Two sensor leads must cross the top of a winch without being pinched, at the place where its end plates also need tying together. One part does both. The winch works outdoors, and two are built a year.

Datum: midway between the plates, which stand 238 mm apart, at their right edge and level with their top at that edge (further in they rise 36 mm higher); x outward, y forward.
- Plate screws: M4 at x = -15 and -5, 4 mm below the top, reaching 10 mm in.
- A sheet cover lies on top from x = -3 to 24, held by M4 screws at x = 11, y = -110 and 112.
- Leads, 2.5 mm thick, arrive from the right at y = -14 and -26. One goes to each end plate, leaving on the inner side. Bend radius at least 10.
- Moving rope sheaves pass below; their posts reach to 10 mm under the top.

The sheaves decide the thickness. A 10 mm bar would touch their posts; 8 mm leaves 2 mm. An M4 end thread then still has 2 mm of metal above and below it.

The bar is 40 mm wide, from -20 to +20. That takes in the plate screws on one side and the cover's screws on the other.

The leads lie in grooves 4 mm wide and 3 mm deep, milled into the top, with 10 mm bends. Five millimetres of metal remain under them. Their long run lies at x = 4, where the cover's flange closes them in without a clip. They turn inward 22 mm from each end, which keeps them clear of the end threads, drilled 13.6 mm deep.

6061-T6 flat bar is enough. It is milled to length, because the length spaces the plates, and the grooves are cut on the same machine.

The model, in CadQuery:

```python
"""Right tie bar. Its x is 104 more than the brief's, and z = 0 lies at mid-thickness, 4 mm under the top.
The bar's y is the brief's; the y values among the constants are 21 more, until WINCH_Y is taken off."""

import cadquery as cq

COARSE = {3: 0.5, 4: 0.7, 5: 0.8, 6: 1.0, 8: 1.25, 10: 1.5, 12: 1.75}
REAR_Y, FRONT_Y, PLATE_T = -108, 150, 10
IN_REAR, IN_FRONT = REAR_Y + PLATE_T, FRONT_Y - PLATE_T
WINCH_Y, INSIDE = (REAR_Y + FRONT_Y) / 2, IN_FRONT - IN_REAR
RIGHT_SCREWS = [(115, -89), (115, 133)]
RIGHT_TIE = (84, 124)
RIGHT_TIE_SCREWS = (89, 99)
RIGHT_TIE_T = 8  # the carriage's sheaves pass under it
FAIR_Y = 1
LEAD_DEPTH = 3
LEAD_W = 4
LEAD_X = 108
LEAD_BEND = 10
LEAD_FORK = 6
LEAD_END = 22


def drilled(body, plane, points, d, depth):
    return body.copyWorkplane(cq.Workplane(plane)).pushPoints(points).hole(d, depth)


def tapped(body, plane, points, d, depth, blind=True):
    """A coarse thread; a blind one is drilled three pitches deeper."""
    body = drilled(body, plane, points, d, depth)
    if blind:
        body = drilled(body, plane, points, d - COARSE[d], depth + 3 * COARSE[d])
    return body


def tie_bar(span, screws, thickness):
    body = cq.Workplane("XY").box(span[1] - span[0], INSIDE, thickness).translate((sum(span) / 2, 0, 0))
    for s in (-1, 1):
        end = cq.Plane(origin=(0, s * INSIDE / 2, 0), xDir=(1, 0, 0), normal=(0, s, 0))
        body = tapped(body, end, [(x, 0) for x in screws], 4, 11.5)
    return body


def lead_way(s):
    """A sensor lead's groove in the right tie bar, toward the front (1) or the rear (-1)."""
    start, end = FAIR_Y - WINCH_Y + s * LEAD_FORK, s * (INSIDE / 2 - LEAD_END)
    right, left = RIGHT_TIE[1] + LEAD_W, RIGHT_TIE[0] - LEAD_W
    half = LEAD_W / 2
    return (
        cq.Workplane("XY", origin=(0, 0, RIGHT_TIE_T / 2))
        .moveTo(right, start - s * half)
        .lineTo(LEAD_X + LEAD_BEND, start - s * half)
        .tangentArcPoint((LEAD_X - half, start + s * LEAD_BEND), relative=False)
        .lineTo(LEAD_X - half, end - s * LEAD_BEND)
        .tangentArcPoint((LEAD_X - LEAD_BEND, end - s * half), relative=False)
        .lineTo(left, end - s * half)
        .lineTo(left, end + s * half)
        .lineTo(LEAD_X - LEAD_BEND, end + s * half)
        .tangentArcPoint((LEAD_X + half, end - s * LEAD_BEND), relative=False)
        .lineTo(LEAD_X + half, start + s * LEAD_BEND)
        .tangentArcPoint((LEAD_X + LEAD_BEND, start + s * half), relative=False)
        .lineTo(right, start + s * half)
        .close()
        .extrude(-LEAD_DEPTH)
    )


bar = tie_bar(RIGHT_TIE, RIGHT_TIE_SCREWS, RIGHT_TIE_T)
top = cq.Plane(origin=(0, 0, RIGHT_TIE_T / 2), xDir=(1, 0, 0), normal=(0, 0, 1))
bar = tapped(bar, top, [(x, y - WINCH_Y) for x, y in RIGHT_SCREWS], 4, RIGHT_TIE_T, blind=False)
for s in (-1, 1):  # the cover's flange shuts the leads in
    bar = bar.cut(lead_way(s))

result = bar
```
